Please design the face plate of a UPS's small display. Datum: its centre, on the plane of its back; y up, z forward, in mm.

- Housing and light ring behind it: 70 square, corner radius 5. The ring is 2 thick and 66 square inside, and the plate must centre it.
- Circuit board: its face at z −7.7, with 2.4 holes at x ±25, y 27 and x 0, y −24. The plate clamps it to the housing's deck, 1.6 thick; screws come from behind.
- Clear window: 59.5 × 31 × 0.8, centred at y 3, flush in front. The picture behind it needs 56 × 27.
- Five keys, 23 × 5.2, with flanges of 25.4 × 6.4 that bear on the plate's back: x 0, y 29; x ±16, y −19.5 and −27.5.

The bezel round it has a 74 square window, with its face at z 1.7; both should look level. Keys are pressed with 2.5 N. The plate must not feed a fire. 4,000 yearly.

Window seat, key openings, ribs and posts all belong to one small plate, so I mould it in one piece, in flame-retardant PC-ABS, which is tough and takes a clean surface.

The plate is 1.8 mm thick, which brings its face level with the bezel to 0.1 mm. It also leaves a 1 mm ledge under the 0.8 mm recess for the window. That ledge is about 2 mm wide all round, enough to glue to.

The key openings are 23.4 × 5.6 mm, so each key has 0.2 mm on every side. Between the two lower rows 2.4 mm of plate remains.

Three posts, 4.4 mm thick and 7.7 mm long, press the board onto the deck. Their 1.8 mm bores take 2.2 mm tapping screws from behind and stop at the plate, so no screw shows in front. Small radii at their roots ease the stress there.

Thin ribs, 1.8 mm high, stand 0.3 mm inside the light ring and centre it; they stop 0.2 mm short of the housing. The front edge is rounded to 1 mm.

The model, in build123d:

```python
"""Display front."""

from build123d import *

BOTH = (-1, 1)
ROOT_R = 0.6
SEAM = 0.2
POD = 70
POD_R = 5
POD_RIM = 27.3
RING_T = 2
RING_W = 2
FACE_T = 1.8
FACE_Z = POD_RIM + RING_T
DECK_Z = 20
POD_SCREWS = ((-25, 27), (25, 27), (0, -24))
SCREEN = (56, 27)
SCREEN_Y = 3
LENS = (59.5, 31, 0.8)
KEY = (23, 5.2)
KEYS = {"power": (0, 29), "escape": (-16, -19.5), "enter": (-16, -27.5), "up": (16, -19.5), "down": (16, -27.5)}
BOARD_T = 1.6


def corners(w, h):
    return [(u * w / 2, v * h / 2) for u in BOTH for v in BOTH]


def plane_z(z):
    return Plane.XY.offset(z)


def panel(plane, w, h, r=0, spots=((0, 0),)):
    """Rectangles about the spots, with rounded corners if r is given."""
    with BuildSketch(plane) as sketch:
        with Locations(*spots):
            RectangleRounded(w, h, r) if r else Rectangle(w, h)
    return sketch.sketch


def discs(plane, d, spots=((0, 0),)):
    with BuildSketch(plane) as sketch:
        with Locations(*spots):
            Circle(d / 2)
    return sketch.sketch


(lens_w, lens_h, lens_t), post, rib = LENS, FACE_Z - DECK_Z - BOARD_T, 1
spigot = POD / 2 - RING_W - rib / 2 - 0.3
with BuildPart() as front:
    extrude(panel(Plane.XY, POD, POD, POD_R), FACE_T)
    fillet(front.edges().group_by(Axis.Z)[-1], 1)
    extrude(panel(Plane.XY, rib, 50, spots=[(s * spigot, 0) for s in BOTH]), SEAM - RING_T)  # ribs that centre the light ring
    extrude(panel(Plane.XY, 10, rib, spots=corners(44, 2 * spigot)), SEAM - RING_T)
    extrude(discs(Plane.XY, 4.4, POD_SCREWS), -post, taper=1)
    fillet([edge for root in front.faces().filter_by(Plane.XY).sort_by(Axis.Z)[-2].inner_wires() for edge in root.edges()], ROOT_R / 2)
    extrude(discs(plane_z(-post), 1.8, POD_SCREWS), post, taper=0.6, mode=Mode.SUBTRACT)
    extrude(panel(Plane.XY, *SCREEN, ROOT_R, [(0, SCREEN_Y)]), FACE_T, mode=Mode.SUBTRACT)
    extrude(panel(plane_z(FACE_T), lens_w + SEAM, lens_h + SEAM, 1, [(0, SCREEN_Y)]), -lens_t, mode=Mode.SUBTRACT)  # the window lies flush
    extrude(panel(Plane.XY, KEY[0] + 2 * SEAM, KEY[1] + 2 * SEAM, 1.7, KEYS.values()), FACE_T, mode=Mode.SUBTRACT)

result = front.part
```
